This plate is the upper deck of a freestyle quadcopter. It carries the battery and an action camera, together 0.33 kg, which press down with 27 N at full thrust.

Datum: centre of the four motors, x across, y toward the tail. It is screwed with M3 to six standoffs at (±8.9, -40.5), (±11, 34) and (±11, 73). Two tabs of the camera cage, 3 mm thick and 4.4 mm long, rise 2 mm above the standoffs' ends at (±14.5, -39.5) and must be held sideways. The cage's side plates stand taller ahead of y = -45.3, so stay behind that.

A 20 mm strap loops round the plate between y = 9.5 and 29.5. A rubber pad, about 30 mm wide, is glued on top from y = -15 to 62.

Outdoor use with crashes; keep it light. We build 400 a year.

The worst bending is 27 N midway between the front and middle standoffs, 74.5 mm apart: 503 N mm. A solid 2 mm plate, 37 mm wide, would see only 20 MPa, so there is weight to take out.

Four rounded windows save about 9 g of 24. Beside the widest, two rims of 5.2 mm remain, and the stress rises to 73 MPa. That is about a seventh of the yield of 7075-T6. The rims and the bars between the windows still give the pad its glue surface.

The outline is a little over 37 mm at its widest and tapers to 31 at the tail. It runs from y = -45 to 77.5, which leaves 0.3 mm to the cage.

The tabs sit in slots of 3.5 × 5 mm, with about 0.3 mm of play all round, and end flush with the top face. The plate is flat, so the laser cuts everything, including the 3.2 mm screw holes.

The part in CadQuery (millimetres):

```python
"""Top plate."""

import cadquery as cq

PLATE_T = 2
SIDE_T = 3
M3_CLEAR = 3.2
CAGE_W = 26
TAIL_Y = 77.5
TOP_FRONT = -45
TOP_EDGE = [(18.1, TOP_FRONT, 1.5), (18.7, -22, 200), (18.7, 8, 200), (15.6, TAIL_Y, 5)]
FRONT_POST = (8.9, -40.5)
MID_POST, TAIL_POST = (11, 34), (11, 73)  # the middle pair lifts off with the top plate, undone from below
POSTS = [(side * x, y) for x, y in (FRONT_POST, MID_POST, TAIL_POST) for side in (-1, 1)]
TOP_TAB_Y = -39.5
TOP_SLOT = (3.5, 5)
TOP_SLOT_R = 0.3
TOP_WINDOWS = [(-2, 27, 20), (20.5, 26, 19), (49, 23.5, 21), (68.5, 13, 11)]  # under the pad and behind it
WINDOW_R = 3


def outline(corners):
    """A face through corners (x, y, radius)."""
    points = [c[:2] for c in corners]
    shape = cq.Sketch().polygon(points + points[:1])
    for x, y, radius in corners:
        if radius:
            shape.reset().vertices(cq.selectors.NearestToPointSelector((x, y, 0))).fillet(radius)
    return shape.reset()


def both_sides(half):
    return half + [(-x, y, r) for x, y, r in reversed(half)]


plate = cq.Workplane("XY").placeSketch(outline(both_sides(TOP_EDGE))).extrude(PLATE_T)

slots = (
    cq.Workplane("XY", origin=(0, TOP_TAB_Y, 0))
    .rarray(CAGE_W + SIDE_T, 1, 2, 1)
    .rect(*TOP_SLOT)
    .extrude(PLATE_T)
    .edges("|Z")
    .fillet(TOP_SLOT_R)
)
plate = plate.cut(slots)

for y, width, length in TOP_WINDOWS:
    window = (
        cq.Workplane("XY", origin=(0, y, 0))
        .rect(width, length)
        .extrude(PLATE_T)
        .edges("|Z")
        .fillet(WINDOW_R)
    )
    plate = plate.cut(window)

plate = (
    plate.faces(">Z")
    .workplane(origin=(0, 0, 0))
    .pushPoints(POSTS)
    .hole(M3_CLEAR)
)

result = plate
```
